In a slotted cylinder with an anodised 20 mm bore (H11), two rings carry the piston group. x runs outward from the group's middle along the bore axis.

- The ring sits on a 12.96 mm shank, between a cast tube's end at x = 36 and the piston's shoulder at 58.5. From x = 43.6 inward the shank's top slopes away to clear the belt, and is cut 2.8 mm deep at x = 36.
- The tube's end is 13 mm inside and 18.6 outside. At the bottom it has a notch 3.2 mm wide and 2.3 deep to stop rotation.
- A seal belt 8.2 mm wide comes down through the ring's top. Its underside is 1.2 mm below the bore's crown at x = 48, and 5.3 mm at x = 36. The ring must press its barbed middle back up into the slot.
- A magnet 10 x 6 x 2.5 lies on the shank at x = 47, facing sideways. The two rings point opposite ways, but both magnets face the same side.
- Side load 38 N, 1 m/s, 5 to 60 °C. 6,000 a year.

Acetal runs well on the anodised bore, and moulding gives the ramp, windows and key in one shot. The ring is 22.1 mm long and 19.8 mm in diameter, which leaves 0.1 mm all round. Only two lands, each 2.4 mm long at full diameter, touch the bore; between them it drops to 17.4 mm.

The top is open for the belt. From x = 48 outward a ramp lifts it, and a rib 2.5 mm wide on the ramp bears on the belt's middle to push its barbs home.

There is a magnet window on each side, so one moulding serves both ends. Crush ribs grip the magnet. A key 3 mm wide reaches 1.8 mm into the tube's notch and keeps the ramp under the belt.

Flats of 0.5 mm on the sides keep parting line and gate off the bore. The inside tapers for the core, with its narrow end next to the piston's shoulder.

CAD program (build123d, mm):

```python
"""Wear ring."""

import math
from build123d import *

STROKE = 200
TRAVEL = STROKE + 1  # from stop to stop, so that no tolerance shortens the stroke
BORE = 20
BODY_L = 350
LIP_Y = 4  # the sloping seats of the belt's lips leave the bore here
LIP_Z = math.sqrt((BORE / 2) ** 2 - LIP_Y**2) - BORE / 2
BELT_WAVE = (24, 58, -7)
BELT_WAY = 8.8
SPIGOT_L = 9.5
PISTON_FACE = (BODY_L - TRAVEL) / 2 - SPIGOT_L
PISTON_BACK = 58.5
SOCKET_D = 13
YOKE_D = 18.6
YOKE_END = 36
KEY_W, KEY_L = 3, 2
RING_D, RING_WAIST, RING_LAND, RING_FLAT, RING_RAMP_X = 19.8, 17.4, 4, 0.5, 48
RING_RIB_W, RING_RIB_GAP = 2.5, 0.2  # the rib on the ramp bears on the belt's middle, and pushes its barbs through the slot's neck
MAGNET, MAGNET_X = (10, 6, 2.5), 47  # magnetised along the stroke; each gives 6 mT at the position switches in the cylinder's side
BITE = 0.15  # the magnet's crush ribs stand so far into its fit
SIDES = (-1, 1)


def outline(points, plane=Plane.XY, radius=0):
    """A closed sketch through (u, v) or (u, v, corner radius)."""
    with BuildSketch() as sketch:
        with BuildLine():
            Polyline([p[:2] for p in points], close=True)
        make_face()
        for u, v, r in [(*p, radius)[:3] for p in points]:
            if r:
                fillet(sketch.vertices().sort_by_distance((u, v, 0))[0], r)
    face = sketch.face()
    return plane * (face if face.normal_at().Z > 0 else -face)


def both_sides(half):
    """The points of a half outline, followed by their mirror images."""
    return half + [(-p[0], *p[1:]) for p in reversed(half) if p[0]]


def wave_arcs(wave):
    """Radius and angle (degrees) of the four equal arcs of a wave."""
    level, foot, rise = wave
    return ((foot - level) ** 2 + rise**2) / (4 * abs(rise)), 2 * math.degrees(math.atan(abs(rise) / (foot - level)))


def wave_line(wave, z, offset, start, end):
    """A strip's path in the XZ plane at height z with its wave about x = 0, or the parallel that lies offset above it."""
    level, foot, rise = wave
    lean = math.copysign(math.radians(wave_arcs(wave)[1]), rise)
    turn_x, turn_z = (level + foot) / 2 + offset * math.sin(lean), z + rise / 2 + offset * math.cos(lean)
    low, high = z + offset, z + offset + rise
    with BuildLine(Plane.XZ) as path:
        Line((start, low), (-foot, low))
        Line((foot, low), (end, low))
        for side in SIDES:
            TangentArc((side * foot, low), (side * turn_x, turn_z), tangent=(-side, 0))
        if level:
            Line((-level, high), (level, high))
            for side in SIDES:
                TangentArc((side * level, high), (side * turn_x, turn_z), tangent=(side, 0))
        else:
            ThreePointArc((-turn_x, turn_z), (0, high), (turn_x, turn_z))
    return Wire.combine(path.edges())[0]


def beyond_wave(wave, z, offset, far):
    """The sketch in the XZ plane between a wave's parallel and the height far."""
    ends = [(-PISTON_FACE, 0, z + offset), (-PISTON_FACE, 0, far), (PISTON_FACE, 0, far), (PISTON_FACE, 0, z + offset)]
    return Face(Wire.combine([*wave_line(wave, z, offset, -PISTON_FACE, PISTON_FACE).edges(), *Wire.make_polygon(ends, close=False).edges()])[0])


RAMP_OFFSET = LIP_Z - 0.15  # the ramps of piston and wear ring lie this far from the belt's path
RING_SPAN = (YOKE_END + 0.2, PISTON_BACK - 0.2)
RING_CHAMFER = 0.4


def wear_ring_bore():
    """Tapered for the core. Its narrow end carries the piston next to the head, and a chamfer clears the shoulder."""
    (start, end), r = RING_SPAN, SOCKET_D / 2
    return outline([(start, 0), (start, r + 0.26), (end - RING_CHAMFER, r + 0.06), (end, r + 0.06 + RING_CHAMFER), (end, 0)])


def wear_ring_channel():
    """The belt's way down through the ring: a ramp, then a window onto the piston's shank."""
    with BuildPart() as channel:
        extrude(outline(both_sides([(BELT_WAY / 2 - 0.1, 0), (BELT_WAY / 2 + 0.4, BORE / 2 + 1)]), Plane.YZ.offset(RING_SPAN[0])), RING_SPAN[1] - RING_SPAN[0])
        ramp = beyond_wave(BELT_WAVE, BORE / 2, RAMP_OFFSET, -1).split(Plane.YZ.offset(RING_RAMP_X), Keep.TOP)
        extrude(ramp, BORE, both=True, mode=Mode.SUBTRACT)
    return channel.part


def magnet_window(side):
    """The magnet lies on the piston's shank, between four crush ribs. There is a window on each side, so that one ring serves both ends."""
    length, width, _ = MAGNET
    with BuildSketch() as window:
        RectangleRounded(length + 0.1, width + 0.04, 0.3)
        with GridLocations(length / 2, width + 0.8 - 2 * BITE, 2, 2):
            Circle(0.4, mode=Mode.SUBTRACT)
    return Plane((MAGNET_X, 0, 0), (1, 0, 0), (0, side, 0)) * window.face()


(start, end), r, waist = RING_SPAN, RING_D / 2, RING_WAIST / 2
lands = [(start, 0), (start, r - 0.4), (start + 0.6, r), (start + RING_LAND - 1, r), (start + RING_LAND, waist),
         (end - RING_LAND, waist), (end - RING_LAND + 1, r), (end - 0.6, r), (end, r - 0.4), (end, 0)]
with BuildPart() as ring:
    revolve(outline(lands), Axis.X)
    add(wear_ring_channel(), mode=Mode.SUBTRACT)
    rib = beyond_wave(BELT_WAVE, BORE / 2, -RING_RIB_GAP, 0).split(Plane.YZ.offset(RING_RAMP_X), Keep.TOP).split(Plane.YZ.offset(end - 0.8), Keep.BOTTOM)
    extrude(rib, RING_RIB_W / 2, both=True)
    extrude([magnet_window(side) for side in SIDES], BORE, mode=Mode.SUBTRACT)
    with Locations((start + 0.5, 0, -(SOCKET_D + YOKE_D) / 4)):
        Box(KEY_L + 0.5, KEY_W, 2, align=(Align.MAX, Align.CENTER, Align.CENTER))
    Box(2 * PISTON_FACE, RING_D - 2 * RING_FLAT, BORE + 1, mode=Mode.INTERSECT)  # flats keep parting line and gate off the bore
    revolve(wear_ring_bore(), Axis.X, mode=Mode.SUBTRACT)

result = ring.part
```
